- Carries a loop of cables inside the base of a robot, so that they can twist freely as the robot swings.
- Datum: the plane under the base's feet, on the turning axis.
- Three cables of 12, 10 and 4 mm lie on it side by side, between radius 111 and 139. They slide a little at every swing. They weigh about a kilogram.
- Four posts with M4 threads hang from the base's deck on a 288 mm circle, at 45° and every 90° from there. Their ends are 8 mm above the datum.
- The base's round opening is about 315 mm across at that height.
- Nothing may reach the datum plane, since the base must also stand on a flat floor.
- Dry, closed room; 1,500 a year.

There are only 8 mm below the posts, and an M4 cap screw's head takes 4 of them. A flat sheet of 1.21 mm leaves 8 - 1.21 - 4 = 2.8 mm to the floor under the heads. A turned-down rim would have 8 - 1.21 = 6.8 mm, so a shallow one would fit, but it would take a forming tool, and so small a load doesn't need the stiffness.

The load is small, so mild steel does. It is laser-cut in one step and zinc-plated.

The disc is 310 mm across. It reaches 16 mm beyond the outermost cable, so the loop can't drop over its edge when it opens, and it passes the base's opening with about 2.5 mm all round. The posts stand just outside the cables and keep them off the wall, so the pan needs no rim of its own.

Four 4.5 mm holes match the posts. The middle stays closed.

The part in FreeCAD (millimetres):

```python
"""Loop pan. Its underside is drawn on z = 0, which lies 6.79 mm above the datum."""

import math

import FreeCAD as App
import Part
from FreeCAD import Vector

METRIC = {3: (0.5, 3.4, 5.5, 2.5), 4: (0.7, 4.5, 7, 3), 5: (0.8, 5.5, 8.5, 4), 6: (1, 6.6, 10, 5), 8: (1.25, 9, 13, 6), 10: (1.5, 11, 16, 8), 12: (1.75, 13.5, 18, 10), 16: (2, 18, 24, 14)}


def polar(r, angle, about=(0, 0)):
    return about[0] + r * math.cos(math.radians(angle)), about[1] + r * math.sin(math.radians(angle))


def circle_of(d, count, start=0.0, about=(0, 0)):
    return [polar(d / 2, start + k * 360 / count, about) for k in range(count)]


LOOP_POSTS = circle_of(288, 4, 45)  # they carry the pan and keep the loop off the wall
PAN_D, PAN_T = 310, 1.21  # under the loop of cables


def make_loop_pan():
    pan = Part.makeCylinder(PAN_D / 2, PAN_T)
    holes = [Part.makeCylinder(METRIC[4][1] / 2, PAN_T + 2, Vector(x, y, -1)) for x, y in LOOP_POSTS]
    return pan.cut(holes)


result = make_loop_pan()
Part.show(result)
```
